The power switches on a robot joint's drive board lose 5 W. We need a piece that leads this heat across the gap to the aluminium plate behind the motor.

Take the joint's axis as origin. The switches sit around x = -36.5, y = 0 mm. The board's underside is 11 mm above the plate, which is 5 mm thick and may be tapped. An insulating gap pad, 1.9 mm thick when free and 3 W/m·K, goes between your piece and the board; it wants squeezing to between 1.3 and 1.7 mm.

Keep clear of a ring turning at a radius of 28 mm, a 4.5 mm screw head at (-41, -19.1), a 5 mm hexagon standoff at (-33.2, 23.2), and the plate's edge at a radius of 47.8 mm. It is dry inside. 150 pieces a year.

Flat bar sawn to length is enough. In 6061, 9.525 mm thick, it leaves 1.475 mm for the pad, inside the wanted squeeze, with no milling of the faces.

The block is 14 mm across and 31.75 mm long. Across, it clears the turning ring by 1.5 mm; along, it ends 1 mm short of the screw head and over 4 mm short of the standoff. Outside the two screw heads 360 mm² are left to press on the pad, which is the main resistance: 5 W x 1.475 mm / (3 W/m·K x 360 mm²) is 6.8 K. The aluminium itself adds less than 1 K.

Two M3 countersunk screws, 9.5 mm apart, pull it onto the plate. Their heads sit 0.3 mm below the surface, so the insulating pad lies flat and no steel presses into it.

The model, in CadQuery:

```python
"""Heat block. Leads the 5 W of the power switches into the plate behind the motor.
Drawn about its own middle, standing on the plate at z = 0; the joint's axis lies at x = 36.5, y = 0."""

import cadquery as cq

CLEAR = {2: 2.4, 2.5: 2.9, 3: 3.4, 4: 4.5, 5: 5.5, 6: 6.6, 8: 9}
SUNK_HEAD = 2.24  # ISO 10642: head over thread diameter
SUNK_BELOW = 0.3
HEAT_BLOCK = dict(x=14, y=31.75, thick=9.525, screws=9.5, screw=3)

h = HEAT_BLOCK
block = (
    cq.Workplane("XY")
    .box(h["x"], h["y"], h["thick"], centered=(True, True, False))
    .faces(">Z")
    .workplane(origin=(0, 0, h["thick"]))
    .pushPoints([(0, -h["screws"] / 2), (0, h["screws"] / 2)])
    .cskHole(CLEAR[h["screw"]], SUNK_HEAD * h["screw"] + 2 * SUNK_BELOW, 90)
)

result = block
```
